The mast camera's head turns on a small servo, and this part is the head's base: it carries the servo and closes the head from below.

Datum is the pan axis, at the top face of the fixed mast. The servo's body is 46 mm square and starts 6 mm above the datum. Its 36 mm output flange points down and is fixed to the mast. The body has four through holes for M3 screws at ±18 mm both ways.

The head's housing comes down to 17 mm above the datum. It has M3 threads at x = ±18, y = ±51, and its cavity is 50 × 90 mm. The housing is 60 mm wide in x.

The head weighs about 2 kg, pans at 10 degrees a second with up to 2 N m, and takes the jolts of driving in rain. 30 a year.

Between the fixed mast and the servo there are only 6 mm. I give the floor 5 mm and leave 1 mm of running clearance underneath. The four M3 threads for the servo then have the full 5 mm. A 38 mm hole clears the turning flange by 1 mm all round.

From the floor, walls rise to the housing at 17 mm. The block is 54 × 112 mm, with a pocket of 48 × 90 mm that clears the servo by 1 mm at its sides. The side walls are 3 mm. The end walls are 11 mm, because the housing's screws pass up through them. Their heads sit in recesses 6 mm deep from below, so nothing sticks out over the mast.

It is milled from 6061-T6 from two sides, which suits 30 a year.

CAD program (build123d, mm):

```python
"""Head foot."""

from math import dist
from build123d import *

SERVO_SCREWS = [(u, v) for u in (-18, 18) for v in (-18, 18)]
SERVO_OUT = 6
HEAD_FOOT_SCREWS = [(x, y) for x in (-18, 18) for y in (-51, 51)]
CLEAR = {3: 3.4, 4: 4.5, 5: 5.5, 6: 6.6, 8: 9, 10: 10.5}
CAP_HEAD = {3: 5.5, 4: 7, 5: 8.5, 6: 10, 8: 13, 10: 16}
CENTRE = [(0, 0)]
X, Y, Z = Vector(1, 0, 0), Vector(0, 1, 0), Vector(0, 0, 1)
ACROSS = {"x": Plane.YZ, "y": Plane.XZ, "z": Plane.XY}
ALONG = {"x": X, "y": Y, "z": Z}
THROUGH = {"x": Plane.YX, "y": Plane.XY, "z": Plane.XZ}


def rect(u0, u1, v0, v1, r=0):
    return [(u0, v0, r), (u1, v0, r), (u1, v1, r), (u0, v1, r)]


def sketch_of(outline, plane=Plane.XY):
    """A polygon of corners (u, v), or (u, v, radius) where they are rounded."""
    with BuildSketch(plane) as sketch:
        with BuildLine():
            Polyline([corner[:2] for corner in outline], close=True)
        make_face()
        for radius in sorted({corner[2] for corner in outline if corner[2:] and corner[2]}):
            corners = [corner[:2] for corner in outline if corner[2:] == (radius,)]
            fillet([v for v in sketch.vertices() if any(dist((v.X, v.Y), c) < 1e-4 for c in corners)], radius)
    return sketch.sketch


def prism(axis, outline, a, b, mode=Mode.ADD):
    extrude(Pos(ALONG[axis] * min(a, b)) * sketch_of(outline, ACROSS[axis]), abs(b - a), dir=ALONG[axis], mode=mode)


def pocket(axis, outline, a, b):
    prism(axis, outline, a, b, Mode.SUBTRACT)


def revolved(profile, axis="z", centres=CENTRE, mode=Mode.ADD):
    """A profile of (diameter, place along the axis), revolved about each centre."""
    section = sketch_of([(d / 2, *rest) for d, *rest in profile], THROUGH[axis])
    solid = revolve(section, Axis((0, 0, 0), ALONG[axis]), mode=Mode.PRIVATE)
    add([Pos(ACROSS[axis].from_local_coords(centre)) * solid for centre in centres], mode=mode)


def boss(d, axis, centres, a, b, mode=Mode.ADD):
    revolved([(0, a), (d, a), (d, b), (0, b)], axis, centres, mode)


def drill(d, axis, centres, a, b):
    boss(d, axis, centres, a, b, Mode.SUBTRACT)


def counterbore(m, axis, centres, mouth, floor, end):
    head = CAP_HEAD[m] + 0.7
    revolved([(0, mouth), (head, mouth), (head, floor), (CLEAR[m], floor), (CLEAR[m], end), (0, end)], axis, centres, Mode.SUBTRACT)


with BuildPart() as foot:
    prism("z", rect(-27, 27, -56, 56, 8), 1, 17)
    pocket("z", rect(-24, 24, -45, 45, 6.5), 17, SERVO_OUT)
    drill(38, "z", CENTRE, 1, SERVO_OUT)
    drill(3, "z", SERVO_SCREWS, 1, SERVO_OUT)
    counterbore(3, "z", HEAD_FOOT_SCREWS, 1, 7, 17)

result = foot.part
```
